- Last stop for a ball nut that overruns the retracted end of its stroke inside an electric cylinder.
- Datum: the flat steel face below it, z = 0, 40 mm across with a 21 mm hole. It belongs to a threaded ring, which a pin spanner tightens by two 3 mm holes on a 33 mm circle in this face.
- The nut's face is 32 mm across. At the end of normal stroke it stands at z = 25 mm, and it needs 11 mm of free overrun before contact.
- A 16 mm ball screw turns through the middle.
- Barrel bore round it: 40 mm.
- Force: up to 2,730 N. At that force the nut may sink in by 3 mm at most, or the limit switch loses its magnet.
- It works in grease, and only after a fault.

The free overrun leaves 25 − 11 = 14 mm of height, and I use all of it, since a taller ring absorbs more at the same strain.

The ring is 32 mm outside, so it lies under the nut's whole face. With a 19 mm bore it stays 1.5 mm clear of the turning screw. That gives 521 mm² and 2,730 / 521 = 5.2 MPa at the peak.

A polyurethane of 95 Shore A should give by about a sixth at that pressure, some 2.3 mm and inside the 3 mm allowed. This is an estimate to be tested. A softer grade would sink too far, and a metal stop would pass the whole blow to the bearings.

A plain ring with 0.5 mm chamfers can be turned from bar, so it needs no mould. Its flat underside is there for bonding. The buffer reaches 1 mm over each spanner hole, so it is bonded on only once the threaded ring below is tight, and has to come off before that ring can be undone. Outside it 4 mm remain to the barrel, room to bulge.

CAD program (CadQuery, mm):

```python
"""Lower buffer."""

import cadquery as cq

LEAD_IN = 0.5
BUFFER_T = 14
LOWER_BUFFER_OD, LOWER_BUFFER_ID = 32, 19  # under the ball nut's whole face

result = (
    cq.Workplane("XY")
    .circle(LOWER_BUFFER_OD / 2)
    .extrude(BUFFER_T)
    .edges("%CIRCLE")
    .chamfer(LEAD_IN)
    .faces(">Z")
    .workplane(origin=(0, 0, BUFFER_T))
    .hole(LOWER_BUFFER_ID)
)
```
